The turret of a robot may turn 170° each way and must then be stopped by force. A 20 mm pin of quenched and tempered 42CrMo4 steel hangs from it at 124 mm from the turning axis, reaching down to 115 mm above the floor. The part asked for is fixed to the base and meets the pin from either side, through a 3 mm rubber pad on each face. The base offers a flat seat 150 mm from the axis, on two ribs that reach from 28 to 52 mm to each side of the middle, two M10 threads in it at ±40 mm and 126 mm height, and between them a notch 40.2 mm wide, open upward, with its floor at 113.7 mm. Beside the notch, the base's wall stands at least 5 mm behind the seat. Turning parts fill the space within 112 mm of the axis and above 143 mm. The drive can push with 1,200 N m; in a worse crash this part should give way before the pin does. It must come off from outside for inspection. 300 a year.

At the stop the push acts 123 mm from the axis, so 1,200 N m is a force of 9.8 kN. The part is milled from C45 flat bar: a flange on the seat, a plug that fills the notch, and a tongue that reaches in to the pin.

The tongue is 10 mm thick and 24 mm high. With pads and pin that puts contact at 180° − asin(18/124) = 171.7°, just past the range. Its weakest section lies just inside the root's fillet, 11 mm from the pin's centre and 10.3 mm thick: 9,800 × 11 / (24 × 10.3² / 6) = 254 MPa. Normalised C45 yields at 305 MPa, so I expect a slight lasting bend from 1,200 × 305 / 254 = 1,440 N m, and the tongue to give way fully at 1.5 times that, about 2,160 N m. The pin, loaded 17 mm below the turret, then bears 17,600 × 17 / 785 = 381 MPa, about half its yield strength. So the tongue goes first, as the sacrificial piece should; that is still to be tested.

The tip ends at 116 mm, 4 mm clear of the turning parts, and the top at 138 mm, 5 mm under the turret. The plug is 40 mm wide, 0.1 mm free each side. Inner corners have 5.5 mm fillets. Two M10 screws through the 12 mm flange release it outward.

CAD program (build123d, mm):

```python
"""Stop block. Its flange lies on the ribs of the base, and its plug fills the notch between them."""

import math
from types import SimpleNamespace
from build123d import *

class Sizes(SimpleNamespace):
    """The sizes of one unit."""
    __hash__ = object.__hash__


def spot(axis, u, v, w):
    return Vector(*{"X": (w, u, v), "Y": (u, w, v), "Z": (u, v, w)}[axis])


def grid(us, vs):
    return [(u, v) for u in us for v in vs]


def corners(*points):
    """The outline of a polygon whose corners (u, v, radius) are rounded."""
    circles = []
    for a, b, c in zip(points[-1:] + points[:-1], points, points[1:] + points[:1]):
        into = math.atan2(b[1] - a[1], b[0] - a[0])
        turn = math.remainder(math.atan2(c[1] - b[1], c[0] - b[0]) - into, math.tau)
        r = math.copysign(b[2], turn) if len(b) > 2 else 0
        reach = r / math.cos(turn / 2)
        circles.append((b[0] - reach * math.sin(into + turn / 2), b[1] + reach * math.cos(into + turn / 2), r))
    return circles


def arcs(outline):
    """Start, middle, end, radius and sweep of the arc on each circle; straight tangents join them."""
    heads = [math.atan2(b[1] - a[1], b[0] - a[0]) + math.asin((a[2] - b[2]) / math.dist(a[:2], b[:2])) for a, b in zip(outline, outline[1:] + outline[:1])]
    found = []
    for (u, v, r), into, away in zip(outline, heads[-1:] + heads[:-1], heads):
        sweep = (away - into) % math.tau if r > 0 else -((into - away) % math.tau)
        found.append((*((u + r * math.sin(h), v - r * math.cos(h)) for h in (into, into + sweep / 2, away)), r, sweep))
    return found


def sketch(outline, place):
    """The face inside an outline; place turns (u, v) into a point."""
    if len(outline) == 1:
        (u, v, r), = outline
        centre = place(u, v)
        return Face(Wire.make_circle(r, Plane(centre, place(u + 1, v) - centre, (place(u + 1, v) - centre).cross(place(u, v + 1) - centre))))
    edges, found = [], arcs(outline)
    for (start, middle, end, r, _), after in zip(found, found[1:] + found[:1]):
        if abs(r) > 1e-6:
            edges.append(Edge.make_three_point_arc(place(*start), place(*middle), place(*end)))
        if math.dist(end, after[0]) > 1e-6:
            edges.append(Edge.make_line(place(*end), place(*after[0])))
    return Face(Wire(edges))


def prism(outline, axis, w0, w1):
    return Solid.extrude(sketch(outline, lambda u, v: spot(axis, u, v, w0)), spot(axis, 0, 0, w1 - w0))


def rod(d, w0, w1, axis="Z", at=(0, 0)):
    return prism([(*at, d / 2)], axis, w0, w1)


def turned(profile, axis="Z", at=(0, 0)):
    """A profile of corners (radius, w) or (radius, w, rounding), revolved."""
    face = sketch(corners(*profile), lambda r, w: spot(axis, at[0] + r, at[1], w))
    return Solid.revolve(face, 360, Axis(spot(axis, *at, 0), spot(axis, 0, 0, 1)))


PITCH = {3: 0.5, 4: 0.7, 5: 0.8, 6: 1, 8: 1.25, 10: 1.5, 12: 1.75, 16: 2, 20: 2.5}  # ISO metric coarse
TAP_DRILL = {3: 2.5, 4: 3.3, 5: 4.2, 6: 5, 8: 6.8, 10: 8.5, 12: 10.2, 20: 17.5}
CLEAR = {3: 3.4, 4: 4.5, 5: 5.5, 6: 6.6, 8: 9, 10: 11, 16: 18}
POINT = 140


class Side:
    """The features that are cut into the piece under construction from one side. Levels are coordinates along that axis."""

    def __init__(self, up):
        self.up, self.axis, self.out, self.features = up, up[1], 1 if up[0] == "+" else -1, []

    def cut(self, solids, **feature):
        self.features.append(feature)
        add(solids, mode=Mode.SUBTRACT)

    def round(self, profile, at):
        return turned([(0, profile[0][1]), *profile, *([(0, profile[-1][1])] if profile[-1][0] else [])], self.axis, at)

    def mouth(self, d, top, lead):
        return [(d / 2 + lead, top + self.out * 0.01), (d / 2 + lead, top), (d / 2, top - self.out * lead)] if lead else [(d / 2, top)]

    def point(self, d, level):
        return [(d / 2, level), (0, level - self.out * d / 2 / math.tan(math.radians(POINT / 2)))]

    def face(self, name, outline, top, level, band=0):
        """An open flat; band: only so wide a rim of the outline has metal."""
        self.cut(prism(outline, self.axis, level, top), kind="face", name=name, outline=outline, top=top, floor=level, band=band)

    def pocket(self, name, outline, top, floor, band=0):
        self.cut(prism(outline, self.axis, floor, top), kind="pocket", name=name, outline=outline, top=top, floor=floor, band=band)

    def bore(self, name, d, top, floor, at=(0, 0), cored=0, lead=0):
        """A round recess; cored: the diameter that is open already. One with a lead-in is a fit."""
        self.cut(self.round([*self.mouth(d, top, lead), (d / 2, floor)], at), kind="bore", name=name, d=d, top=top, floor=floor, at=at, cored=cored, lead=lead)

    def spigot(self, name, d, outer, top, floor, at=(0, 0), lead=0):
        """The flat round a boss of diameter d, out to outer."""
        inner = [(d / 2 - lead, top), (d / 2, top - self.out * lead)] if lead else [(d / 2, top)]
        self.cut(turned([*inner, (d / 2, floor), (outer / 2, floor), (outer / 2, top)], self.axis, at), kind="spigot", name=name, d=d, outer=outer, top=top, floor=floor, at=at, lead=lead)

    def slot(self, name, d, spots, top, floor):
        """Slots as wide as their cutter, each between two places in turn."""
        self.cut([prism([(*a, d / 2), (*b, d / 2)], self.axis, floor, top) for a, b in zip(spots[::2], spots[1::2])], kind="slot", name=name, d=d, spots=spots, top=top, floor=floor)

    def spotface(self, name, d, spots, top, floor):
        self.cut([rod(d, floor, top, self.axis, p) for p in spots], kind="spotface", name=name, d=d, spots=spots, top=top, floor=floor)

    def drill(self, name, d, spots, top, floor):
        self.cut([self.round([(d / 2, top), *self.point(d, floor)], p) for p in spots], kind="drill", name=name, d=d, spots=spots, top=top, floor=floor)

    def ream(self, name, d, spots, top, floor):
        pilot, below = d - 0.2, floor - self.out
        self.cut([self.round([*self.mouth(d, top, 0.3), (d / 2, floor), (pilot / 2, floor), *self.point(pilot, below)], p) for p in spots], kind="ream", name=name, d=d, spots=spots, top=top, floor=floor, pilot=pilot, below=below)

    def tap(self, name, m, spots, top, depth):
        floor, core = top - self.out * depth, TAP_DRILL[m]
        below = floor - self.out * 3 * PITCH[m]
        self.cut([self.round([(m / 2, top), (m / 2, floor), (core / 2, floor), *self.point(core, below)], p) for p in spots], kind="tap", name=name, d=m, spots=spots, top=top, floor=floor, pilot=core, below=below)


def machined(part, *sides, **data):
    """The piece, with the features that its programs are written from."""
    part.sides, part.data = sides, Sizes(**data)
    return part


STOP_BLOCK = Sizes(seat=150, flange=12, half=52, plug=20, root=138, tongue=5, tip=116, under=114, top=138, fillet=5.5, pad=3)
STOP_SCREWS = grid((-40, 40), [(STOP_BLOCK.under + STOP_BLOCK.top) / 2])

b, outer = STOP_BLOCK, Side("+Y")
half = [(b.tongue, b.tip, 1), (b.tongue, b.root, b.fillet), (b.plug, b.root, 1), (b.plug, b.seat, b.fillet), (b.half, b.seat, 1), (b.half, b.seat + b.flange, 3)]
outline = corners(*half, *[(-x, y, r) for x, y, r in half[::-1]])
with BuildPart() as block:
    add(prism(outline, "Z", b.under, b.top))
    outer.drill("screws", CLEAR[10], STOP_SCREWS, b.seat + b.flange, b.seat - 1)

result = machined(block.part, outer, outline=outline)
```
